Inside a small position sensor, two coils work at 20 kHz in a brass housing. Brass close to the field would carry eddy currents and spoil the signal. This part guides the coils' return field round the outside of the windings.

- It stands on a plastic base 6.7 mm across; heights count from that base.
- Both windings lie between 0 and 3 mm and are up to 4.8 mm across. The bobbin's flanges are 5.0 mm across, and the part is lowered over them.
- The hole in the brass is 6.8 mm across.
- Wire ends 0.1 mm thick leave to the rear at heights of 0.6 and 2.4 mm, and spread up to 1.1 mm to each side of the centre line where they cross this part. They are already soldered when it goes on.
- There is no mechanical load.
- 1,000 a year.

The field at 20 kHz wants a path that is magnetic but hardly conducts, so the material is manganese-zinc ferrite, pressed and sintered. That process likes a constant section along the pressing direction, and the job allows one: an open ring, 3 mm high to cover both windings.

The 5.1 mm bore slips over the 5 mm flanges, and the 6.7 mm outside enters the 6.8 mm hole. The wall is 0.8 mm, all that the space gives. Each fit has only 0.1 mm of play, and sintering alone holds about 2%: 0.10 mm either way on the bore and 0.13 mm on the outside. So the ring is pressed closed, its bore and outside are ground after sintering, to 5.10–5.15 mm and 6.65–6.70 mm, and the gap is cut last with a diamond wheel.

The wires are soldered first, so a closed ring could not be lowered past them. A gap 2.6 mm wide over the full height clears them by about 0.14 mm on each side. It also lets some field out to the rear, which I accept; a gap under 2.3 mm would touch the wires.

The model, in build123d:

```python
"""Yoke. Carries the windings' return flux and keeps it out of the brass housing; their ends leave by its gap."""

from build123d import *

MOULD_BOND = 0.1
COIL_SEAT = 6.8
BOBBIN_WALL = 0.6
WINDING_H = 1.2
YOKE_BORE, YOKE_GAP = 5.1, 2.6
BASE_D = COIL_SEAT - MOULD_BOND
YOKE_H = 2 * WINDING_H + BOBBIN_WALL
UP = (Align.CENTER, Align.CENTER, Align.MIN)

with BuildPart() as yoke:
    Cylinder(BASE_D / 2, YOKE_H, align=UP)
    Hole(YOKE_BORE / 2)
    Box(BASE_D, YOKE_GAP, YOKE_H, align=(Align.MIN, Align.CENTER, Align.MIN), mode=Mode.SUBTRACT)

result = yoke.part
```
